- Carries and turns the head of an exhibition robot.
- Datum: mounting face of the neck's gearhead; heights are upward on its axis.
- Gearhead shaft: 8 mm, ends at 23, with a flat 3.5 mm from the axis between 9 and 23.
- A fixed plastic bush with a 20.08 mm bore, from 58 to 69.5, steadies the neck.
- A 6 mm hole in the column round the neck, at height 17, is the only way in for a key.
- The head's floor is 8 mm thick and rests at 80. It has a 10.3 mm centre hole and three 4.5 mm holes on a 34 mm circle.
- Head: 0.85 kg, centre at 190, turning torque under 1 N m. Allow for a 50 N knock at its centre.
- Indoors, four a year.

The bush settles the main diameter: a 20 mm post with 0.08 mm of running play. I turn it in one piece with its flange from 6061-T6 and anodise it against wear.

The foot has an 8 mm bore, 15 mm deep, and stands on the end of the shaft, so the head's height needs no setting. An M5 set screw 9 mm above the foot presses on the flat, in line with the key hole at 17.

At the top a 48 mm flange, 6 mm thick, has three M4 threads for the head, and a 10 mm spigot centres it. The flange's underside is 4.5 mm above the bush.

A 50 N knock acts 126 mm above the bush's middle: 6.3 N m, or 8 MPa in the solid 20 mm section. Without the bush the gearhead's shaft would see 50 N × 190 mm = 9.5 N m at its face; with it, about 130 N at 15.5 mm, or 2 N m.

The model, in OpenSCAD:

```openscad
// Neck post. z = 0 is its foot, 8 above the gearhead's mounting face, which lies at FRAME_TOP.

$fn = 96;
eps = 0.01;

function polar(r, angle) = [r * cos(angle), r * sin(angle)];
function ring(r, count, first = 0) = [for (k = [0 : count - 1]) polar(r, first + 360 * k / count)];

HEAD_H = 513;
FRAME_TOP = 323;
NECK_SHAFT = 8;
NECK_POST_D = 20;
NECK_POST_H = FRAME_TOP + 8;
NECK_FLANGE = 48;
NECK_FLANGE_T = 6;
NECK_SET_H = 9;
HEAD_BOLTS = ring(17, 3, 90);
HEAD_FLOOR = -110;
NECK_POST_LENGTH = HEAD_H + HEAD_FLOOR - NECK_POST_H;

module bore(d, z0, z1, at = [[0, 0]]) {
    for (p = at)
        translate([p[0], p[1], z0 - eps])
            cylinder(d = d, h = z1 - z0 + 2 * eps);
}

NECK_SHAFT_END = 23;
NECK_SEAT = NECK_SHAFT_END - (NECK_POST_H - FRAME_TOP);  // the post stands on the shaft's end
NECK_OUTSIDE = [
    [NECK_POST_D / 2 - 0.5, 0],
    [NECK_POST_D / 2, 0.5],
    [NECK_POST_D / 2, NECK_POST_LENGTH - NECK_FLANGE_T],
    [NECK_FLANGE / 2 - 0.4, NECK_POST_LENGTH - NECK_FLANGE_T],
    [NECK_FLANGE / 2, NECK_POST_LENGTH - NECK_FLANGE_T + 0.4],
    [NECK_FLANGE / 2, NECK_POST_LENGTH],
    [5, NECK_POST_LENGTH],
    [5, NECK_POST_LENGTH + 3.5],
    [4.5, NECK_POST_LENGTH + 4]
];
NECK_INSIDE = [
    [NECK_SHAFT / 2, NECK_SEAT],
    [NECK_SHAFT / 2, 0.4],
    [NECK_SHAFT / 2 + 0.4, 0]
];

module post() {
    difference() {
        rotate_extrude()
            polygon(concat(
                NECK_OUTSIDE,
                [[0, NECK_POST_LENGTH + 4], [0, NECK_SEAT]],
                NECK_INSIDE
            ));
        bore(4, NECK_POST_LENGTH - NECK_FLANGE_T, NECK_POST_LENGTH, HEAD_BOLTS);
        rotate([90, 0, 0])
            bore(5, 0, NECK_POST_D, [[0, NECK_SET_H]]);
    }
}

post();
```
